- The bullseye in a toy robot's face. A foam ball (25 mm, 0.8 g, about 12 m/s) knocks it aside; it trips a switch and hangs straight again by its own weight.
- All sizes from the hinge axis, which is level.
- Hinge: a 1.5 mm steel pin in fixed knuckles that fill 2 to 5 mm and 12 to 15 mm on both sides of the middle.
- Switch: a leaf 3 mm wide, hinged 17 mm behind the axis, lies 4.2 mm above it and ends 6 mm in front of it. It closes when lifted 1.2 ± 0.4 mm, bears 4 mm, and presses with 0.06 N.
- The face opening reaches 57 mm to each side and 85 mm down; the bullseye's centre belongs 41 mm down.
- It must swing nearly level both ways, so that a hand can't lever it off. The rear stop is an arched roof that meets the disc's two side edges, 46 mm from the axis; the front one lies 27 mm from the axis, and it takes 12 N against either.
- 100,000 are needed each year.

Weight is the return spring here, and the leaf helps it, for it presses on the side of the cam that has risen. A disc 42 mm across and 1.8 mm thick gives a flap of about 2.9 g. At 18° that returns 0.25 N mm, and the leaf adds about 0.21, together 0.46. Only friction resists: at a coefficient of 0.3 it takes about 0.1 under the leaf and 0.02 on the pin. That the flap comes back to hang straight still needs a test.

PP takes repeated knocks without cracking and moulds flat in two plates. The front stop is the harder one: 12 N at the disc's centre, 14 mm beyond it, puts about 21 MPa into the two strips beside the upper slot: 126 N mm where they are 5.6 mm wide each, 10.5 mm from the centre.

A cam 2 mm wide on the hinge lifts the leaf 1.6 mm at 18° of rearward swing, the most that the switch needs. It lifts 3 mm at most, inside the 4 mm limit. It works on a forward swing too, a little later.

The hinge barrel is 4.2 mm across, with 0.3 mm free beside each knuckle. Its bore widens from the middle to both ends, because a core enters from each side. The 11 mm hole and two arc slots draw the bullseye without paint.

The part in build123d (millimetres):

```python
"""Target flap."""

import math
from build123d import *

FRONT, REAR = -1, 1  # the ways along Y: out of the robot's face, and into its head
RIGHT, LEFT = -1, 1  # the robot's own sides, along X
PLAY = 0.3
FLAP_T, FLAP_DROP, FLAP_R, FLAP_NECK, FLAP_HOLE_D = 1.8, 41, 21, 12, 11
FLAP_SLOT_R = 15.5
FLAP_SLOT_W = 3
FLAP_SLOT_ARC = 146
KNUCKLE_D = 4.2
KNUCKLES = [(2, 5), (12, 15)]
HINGE_PIN_D = 1.5
CAM, CAM_W = [(0, -2.6), (7, 0), (5, 4.15), (0, 4.2)], 2


def tan(degrees):
    return math.tan(math.radians(degrees))


def polar(radius, degrees, centre=(0, 0)):
    return (centre[0] + radius * math.cos(math.radians(degrees)), centre[1] + radius * math.sin(math.radians(degrees)))


def paired(half):
    """A symmetric outline from the corners of its +X half."""
    return [*half, *((-c[0], *c[1:]) for c in reversed(half) if c[0])]


def oblong(u, v, wide, high, radius=0):
    return [(u + i * wide / 2, v + j * high / 2, radius) for i, j in ((-1, -1), (1, -1), (1, 1), (-1, 1))]


def corners_of(corners):
    """For each corner (u, v, radius): its place, the directions to both neighbours and its radius."""
    spots = [Vector(c[0], c[1]) for c in corners]
    for k, c in enumerate(corners):
        yield spots[k], (spots[k - 1] - spots[k]).normalized(), (spots[(k + 1) % len(spots)] - spots[k]).normalized(), c[2] if len(c) > 2 else 0


def inset(corners, by):
    """The same outline, moved inward."""
    turn = math.copysign(1, sum(a[0] * b[1] - b[0] * a[1] for a, b in zip(corners, [*corners[1:], corners[0]])))
    moved = []
    for spot, back, on, radius in corners_of(corners):
        sine = on.cross(back).Z * turn
        to = spot + (back + on) * (by / sine)
        moved.append((to.X, to.Y, radius and max(radius - math.copysign(1, sine) * by, 0.2)))
    return moved


def outline(corners):
    """A face from corners (u, v) or (u, v, radius)."""
    runs = []
    for spot, back, on, radius in corners_of(corners):
        half = math.radians(back.get_angle(on)) / 2
        leg = radius / math.tan(half)
        runs.append((spot + back * leg, radius and spot + (back + on).normalized() * (radius / math.sin(half) - radius), spot + on * leg))
    edges = []
    for (start, middle, end), following in zip(runs, [*runs[1:], runs[0]]):
        if middle:
            edges.append(Edge.make_three_point_arc(start, middle, end))
        if (following[0] - end).length > 1e-6:
            edges.append(Edge.make_line(end, following[0]))
    return Face(Wire(edges))


def across(axis, at):
    """The sketch plane across an axis: (y, z) for X, (x, z) for Y, (x, y) for Z."""
    return {"X": Plane.YZ.offset(at), "Y": Plane.XZ.offset(-at), "Z": Plane.XY.offset(at)}[axis]


def prism(axis, corners, start, end, draft=0.0):
    """An outline extruded along an axis; with draft it narrows toward the end."""
    with BuildPart() as solid:
        first = across(axis, start) * outline(corners)
        if draft:
            loft([first, across(axis, end) * outline(inset(corners, abs(end - start) * tan(draft)))], ruled=True)
        else:
            extrude(first, abs(end - start), dir=across(axis, end).origin - across(axis, start).origin)
    return solid.part


def turned(axis, profile, centre=(0, 0), seam=45):
    """A profile (radius, place along the axis, corner radius) revolved about a line through centre."""
    origin = across(axis, 0).from_local_coords(centre)
    way = {"X": Vector(1, 0, 0), "Y": Vector(0, 1, 0), "Z": Vector(0, 0, 1)}[axis]
    out = across(axis, 0).from_local_coords(polar(1, seam))
    with BuildPart() as solid:
        revolve(Plane(origin, x_dir=out, z_dir=out.cross(way)) * outline(profile), Axis(origin, way))
    return solid.part


def peg(axis, centre, d, start, end, draft=0.0, lead=0.0):
    """A round peg or hole, d across at its start; it narrows by draft and ends in a lead-in chamfer."""
    tip = d / 2 - abs(end - start) * tan(draft)
    nose = [(tip, end - math.copysign(lead, end - start)), (tip - lead, end)] if lead else [(tip, end)]
    return turned(axis, [(0, start), (d / 2, start), *nose, (0, end)], centre)


def joined(*solids, less=(), within=None):
    """Several features as one solid."""
    with BuildPart() as body:
        add(solids[0])
        if solids[1:]:
            add(solids[1:])
        if within is not None:
            add(within, mode=Mode.INTERSECT)
        if less:
            add(less, mode=Mode.SUBTRACT)
    return body.part


def hinge_bore():
    return turned("X", [(0, -FLAP_NECK), (HINGE_PIN_D / 2 + 0.22, -FLAP_NECK), (HINGE_PIN_D / 2 + 0.1, 0), (HINGE_PIN_D / 2 + 0.22, FLAP_NECK), (0, FLAP_NECK)])


def both_ways(corners, deep):
    """An outline in XZ, drafted away from y = 0 on both sides."""
    return [prism("Y", corners, 0, side * deep, 1) for side in (FRONT, REAR)]


slope = math.degrees(math.asin((FLAP_R - FLAP_NECK) / FLAP_DROP))
gaps = [prism("Y", oblong(side * (a + b) / 2, 0, b - a + 2 * PLAY, KNUCKLE_D + 0.8), -5, 5) for a, b in KNUCKLES for side in (RIGHT, LEFT)]
with BuildPart() as flap:
    with BuildSketch(Plane.XZ):
        with Locations((0, -FLAP_DROP)):
            Circle(FLAP_R)
        add(outline(paired([polar(FLAP_R, slope, (0, -FLAP_DROP)), (FLAP_NECK - 0.8, 0)])))
        with Locations((0, -FLAP_DROP)):
            Circle(FLAP_HOLE_D / 2, mode=Mode.SUBTRACT)
        for middle in (90, 270):
            with BuildLine(mode=Mode.PRIVATE) as arc:
                CenterArc((0, -FLAP_DROP), FLAP_SLOT_R, middle - FLAP_SLOT_ARC / 2 + 4, FLAP_SLOT_ARC - 8)
            SlotArc(arc.edge(), FLAP_SLOT_W, mode=Mode.SUBTRACT)
    extrude(amount=FLAP_T / 2, both=True)
    add(peg("X", (0, 0), KNUCKLE_D, PLAY - FLAP_NECK, FLAP_NECK - PLAY))
    add([joined(prism("X", paired(CAM), -2, 2), within=half) for half in both_ways(oblong(0, 0, CAM_W, 12), 8)])
    add([*gaps, hinge_bore()], mode=Mode.SUBTRACT)

result = flap.part
```
